Two of these side by side, inner faces 22 mm apart, make the arm that raises a crawler's camera. A 12 mm shaft with a 9 mm square end turns each, and 214.5 mm away a 6 mm pin carries the camera's mount. A 22 mm wide cable duct lies between the two, from 31 to 168 mm along the arm and 12.5 mm high, on a line that starts 1 mm below the shaft's centre and rises 3 degrees from the arm. Near the shaft each must clear a housing that reaches 10.5 mm from the arm's middle plane and a lug that begins at 14.5 mm. The arm sinks to 2.7 degrees below level. There each must also clear an 8 mm pin that crosses under both, 41 mm ahead of the shaft's centre and 11 mm below it, and a light on the mount, which stays level: its underside is 11.5 mm above the far pin's centre as far as 12 mm behind it, and from there to 28 mm behind it at least 18 mm above. The arm has to stop against the housing's flat base, 14 mm below the shaft, when it has risen to 41.1 degrees. The drive slips at 12 N m for the pair. A push on the camera's front loads each 6 mm pin with up to 0.7 kN, nearly all of it along the arm. Sewage and grit; 240 a year.

There are 4 mm between housing and lug, so a 3 mm plate runs with 0.5 mm on each side. I laser-cut it from 304 stainless, broach the 9 mm square and ream the far eye to 8 mm for a thin bush round the 6 mm pin.

Half the slip torque, 6 N m, goes into each square. On four flats 7.9 mm wide and 3 mm thick this makes a peak pressure of about 95 MPa. The 0.7 kN along the arm bears on one of them as well and adds 30: 125 MPa. Beside the duct the plate is only 12.5 mm deep; where that begins, 47 mm from the shaft, 4.7 N m is left and bends it with about 60 MPa. The worst place is the duct's far end, where the middle of the plate's depth lies 14 mm above the line from shaft to pin. The 0.7 kN along the arm bends it there with 9.8 N m, and the drive's 28 N across the arm takes 1.3 off. The 8.5 N m left make 109 MPa, and the plain pull adds 19: 128 MPa, where 304 yields at 205 or more.

Behind the shaft the plate ends in a heel. Its edge is straight, 14 mm from the shaft's centre, and angled to lie flat on the housing's base at 41.1 degrees, so the stop costs no extra part. At 18 mm from the shaft it takes 6 / 0.018 = 333 N.

The upper edge follows the duct. The lower edge rises to the duct's underside ahead of the shaft, and so passes 2 mm over the crossing pin; beyond the duct the plate dips to pass under the light. Two M3 holes hold the duct, and a third near the eye takes a tie between the plates.

CAD program (FreeCAD, mm):

```python
"""Arm plate."""

import math
import FreeCAD as App
import Part
from FreeCAD import Vector


def polar(radius, angle, about=(0, 0)):
    return about[0] + radius * math.cos(math.radians(angle)), about[1] + radius * math.sin(math.radians(angle))


CLEARANCE = {1.6: 1.8, 2: 2.2, 2.5: 2.7, 3: 3.4, 4: 4.5, 5: 5.5, 6: 6.6}
BODY_Z = (-32, 30)
LID_T = 4
LID_TOP = BODY_Z[1] + LID_T
RECESS_FLOOR = -9
LINK_L, LIFT_ANGLE, LIFT_TRAVEL = 214.5, 38, 151
LINK_FOOT, ARM_OFFSET = (85, 45), (41, 11)
ARM_FOOT = (LINK_FOOT[0] + ARM_OFFSET[0], LINK_FOOT[1] + ARM_OFFSET[1])
LINK_T = 3
DUCT_SLANT = 3
DUCT_H = 12.5
DUCT_SCREWS = (37, 136)
ARM_TIE, DUCT_DROP, ARM_HEEL = (185, -1), -1, 20  # the heel, behind the lift shaft, is the upper stop
LIFT_SQUARE = 9
HOUSING_BASE = 8
CARRIER_LINK = (20, -6)
CARRIER_Y = (-24, 38)
LOWEST = RECESS_FLOOR - CARRIER_Y[0] + CARRIER_LINK[0] - LINK_FOOT[1]  # the carrier lies on the body
LIFT_RANGE = [math.degrees(math.asin(rise / LINK_L)) - LIFT_ANGLE for rise in (LOWEST, LOWEST + LIFT_TRAVEL)]


def outline(*corners):
    """A face through corners (x, y) or (x, y, radius)."""
    points, runs = [Vector(c[0], c[1], 0) for c in corners], []
    for k, (point, corner) in enumerate(zip(points, corners)):
        back, on = (points[k - 1] - point).normalize(), (points[(k + 1) % len(points)] - point).normalize()
        radius, half = corner[2] if len(corner) > 2 else 0, back.getAngle(on) / 2
        if radius:
            leg = radius / math.tan(half)
            middle = point + (back + on).normalize() * (radius / math.sin(half) - radius)
            runs.append([point + back * leg, middle, point + on * leg])
        else:
            runs.append([point])
    edges = []
    for a, b in zip(runs, runs[1:] + runs[:1]):
        if len(a) == 3:
            edges.append(Part.Arc(*a).toShape())
        if (a[-1] - b[0]).Length > 1e-6:
            edges.append(Part.LineSegment(a[-1], b[0]).toShape())
    return Part.Face(Part.Wire(edges))


def oblong(x0, x1, y0, y1, radius=0):
    return outline((x0, y0, radius), (x1, y0, radius), (x1, y1, radius), (x0, y1, radius))


def drill(points, d, depth):
    return [Part.makeCylinder(d / 2, depth, Vector(x, y, 0)) for x, y in points]


def on_duct(along, up=DUCT_H / 2):
    """A point of the duct, on the arm's plates."""
    return polar(up, DUCT_SLANT + 90, polar(along, DUCT_SLANT, (0, DUCT_DROP)))


def on_heel(behind):
    """A point of the lift housing's base, on the plates of the arm at its highest."""
    angle = LIFT_ANGLE + LIFT_RANGE[1]
    return polar(ARM_FOOT[1] - LID_TOP - HOUSING_BASE, -90 - angle, polar(behind, 180 - angle))


up = Vector(0, 0, LINK_T)
plate = outline((*on_heel(ARM_HEEL), 2), (*on_heel(1), 6), (4, -10, 10), (35, -6, 4), on_duct(47, 0), on_duct(169, 0), (188.5, -8.9, 4), (LINK_L + 6.5, -6.5, 6.5),
                (LINK_L + 6.5, 6.5, 6.5), (202, 6.5, 3),
                (195, 0, 2), (191, 2, 2), (190.5, 8.4, 2), (177, 20.3, 3), on_duct(170, DUCT_H), on_duct(25, DUCT_H), (-20, 8.5, 5)).extrude(up)
holes = [oblong(*[way * LIFT_SQUARE / 2 for way in (-1, 1, -1, 1)], 0.5).extrude(up)]
holes += drill([(LINK_L, 0)], 8, LINK_T)
holes += drill([ARM_TIE] + [on_duct(along) for along in DUCT_SCREWS], CLEARANCE[3], LINK_T)

result = plate.cut(holes)
Part.show(result)
```
